Please design the floor of a small quadcopter. Everything bolts to it from below. Datum: middle of the controller stack, x right, y to the nose, in mm.

M3 screws pass at (±24.1, ±18.3) and (±18, ±30) for the arms, (0, ±8) for a central key, (±14, 91.3) for the camera sides and (±9.75, -84) for the tail posts. Controller boards use M3 on 30.5 and 20 squares about the datum. The front bay has M2 on a 20 square about y = 51, and a capacitor holder takes the rear pair, at (±10, 41). Video boards sit about y = -57.2: M3 on a 30.5 square, M2 on 25.5 and 20.

Each rear arm brings in up to 1.5 N m of bending, shared with a plate 5 mm above. Motor leads and boards lie on the floor, so it must not conduct. It flies outdoors, and weight matters. We need 2,000 a year.

The floor has to tie nose, arms and tail together, insulate, and stay light. One flat plate does that, routed from 2.5 mm phenolic laminate, which does not conduct.

It is widest at the arms, 59 mm across the ears, because the arm screws need material round them and the plate takes half of the arms' couple there. Ahead and behind it narrows, to 28.4 mm between the corners of the video bay.

Nine windows take out weight where no screw passes. Eight of them, in pairs, leave a 4 mm spine on the centre line; the ninth lies across it in the video bay.

The inside corners have a radius of 1.1 mm or more. A 2 mm cutter can follow them, and the same cutter opens the 2.2 mm clearance holes for M2. M3 screws get 3.2 mm. The upper outside edge has a 0.4 mm chamfer.

CAD program (FreeCAD, mm):

```python
"""Bottom plate."""

import math

import FreeCAD as App
import Part
from FreeCAD import Vector

BOTTOM_T = 2.5
OUTSIDE_R, INSIDE_R, PLATE_CHAMFER = 1, 1.1, 0.4
M3_CLEAR = 3.2
M2_CLEAR = 2.2
STACK, SMALL_STACK, VIDEO_STACK = 30.5, 20, 25.5  # the standard squares of controller and video boards
ARM_SCREW = (24.1, 18.3)
STANDOFF = (18, 30)
REAR_STANDOFF = (9.75, -84)
KEY_SCREW_Y = 8
CAGE_X = 14
CAGE_FOOT_Y = 91.3
FRONT_BAY_Y, REAR_BAY_Y = 51, -57.2
WAIST = (19.2, 6)
EAR = (29.7, 16.6)
CORNER_OUT = (24.6, 34)
BOTTOM_HALF = [(3, 95.8), (4.4, 93), (8.7, 92.4), (11, 96.9), (17, 95), (18.8, 85.2), (15.1, 79.5, 4), (15, 66), (17, 62.5), (17.8, 39.5), (21.5, 35.2), (*CORNER_OUT, 2), (*EAR, 2), WAIST,
               (WAIST[0], -WAIST[1]), (EAR[0], -EAR[1], 2), (CORNER_OUT[0], -CORNER_OUT[1], 2), (18.6, -36.8), (18, -45.2), (14.2, -47.8), (14.2, -66.6), (18, -69.2), (18, -75.4), (15, -77.2), (14.3, -86.6), (6.6, -90.4), (4, -83)]
BOTTOM_WINDOWS = [[(2, 66.5), (8.3, 63.7), (6.9, 79.3), (3.6, 82.6), (2, 81.8)], [(2, 41.3), (9.4, 44.6), (9.4, 57.4), (2, 61)],
                  [(2, -29), (8, -33.2), (8, -41.6), (2, -37.3)], [(2, -63.5), (7.6, -60), (7.6, -73.5), (2, -77)]]
BOTTOM_CENTRE_WINDOW = [(0, -41.4), (5.7, -46.6), (5.7, -55), (0, -59.4)]


def both(half):
    """A whole outline from its right half."""
    return [*half, *[(-p[0], *p[1:]) for p in reversed(half) if p[0]]]


def left(points):
    return [(-p[0], *p[1:]) for p in reversed(points)]


def pair(x, y):
    return [(x, y), (-x, y)]


def four(x, y, centre=0):
    return [*pair(x, centre + y), *pair(x, centre - y)]


def square(side, centre=0):
    return four(side / 2, side / 2, centre)


def outline(points, outside, inside):
    """A polygon with rounded outside and inside corners; a third number is that corner's own radius."""
    flat = [Vector(p[0], p[1], 0) for p in points]
    ring = list(zip(flat[-1:] + flat[:-1], flat, flat[1:] + flat[:1]))
    hand = sum(a.cross(b).z for a, b, _ in ring)
    arcs = []
    for p, (a, b, c) in zip(points, ring):
        radius = p[2] if len(p) > 2 else outside if (b - a).cross(c - b).z * hand > 0 else inside
        back = (a - b).normalize()
        ahead = (c - b).normalize()
        half_angle = back.getAngle(ahead) / 2
        tangent = radius / math.tan(half_angle)
        middle = (back + ahead).normalize() * (radius / math.sin(half_angle) - radius)
        arcs.append((b + back * tangent, b + middle, b + ahead * tangent))
    edges = []
    for arc, following in zip(arcs, arcs[1:] + arcs[:1]):
        edges.append(Part.Arc(*arc).toShape())
        edges.append(Part.LineSegment(arc[2], following[0]).toShape())
    return Part.Face(Part.Wire(edges))


def routed(points):
    return outline(points, OUTSIDE_R, INSIDE_R)


def window(points):
    return outline(points, INSIDE_R, OUTSIDE_R)


def drill(places, diameter):
    return [Part.makeCylinder(diameter / 2, BOTTOM_T, Vector(x, y, 0)) for x, y in places]


def arm_screws():
    return [*four(*ARM_SCREW), *four(*STANDOFF)]


def key_screws():
    return [(0, KEY_SCREW_Y), (0, -KEY_SCREW_Y)]


def video_holes(centre=0):
    return [*square(VIDEO_STACK, centre), *square(SMALL_STACK, centre)]


plate = routed(both(BOTTOM_HALF)).extrude(Vector(0, 0, BOTTOM_T))
top_edges = [e for e in plate.Edges if e.CenterOfMass.z > BOTTOM_T - 0.01]
plate = plate.makeChamfer(PLATE_CHAMFER, top_edges)

windows = [window(points).extrude(Vector(0, 0, BOTTOM_T))
           for points in [*BOTTOM_WINDOWS, *map(left, BOTTOM_WINDOWS), both(BOTTOM_CENTRE_WINDOW)]]
plate = plate.cut(windows)

m3 = [*arm_screws(), *key_screws(), *square(STACK), *square(SMALL_STACK), *square(STACK, REAR_BAY_Y), *pair(*REAR_STANDOFF), *pair(CAGE_X, CAGE_FOOT_Y)]
plate = plate.cut(drill(m3, M3_CLEAR))
plate = plate.cut(drill([*square(SMALL_STACK, FRONT_BAY_Y), *video_holes(REAR_BAY_Y)], M2_CLEAR))

result = plate
Part.show(result)
```
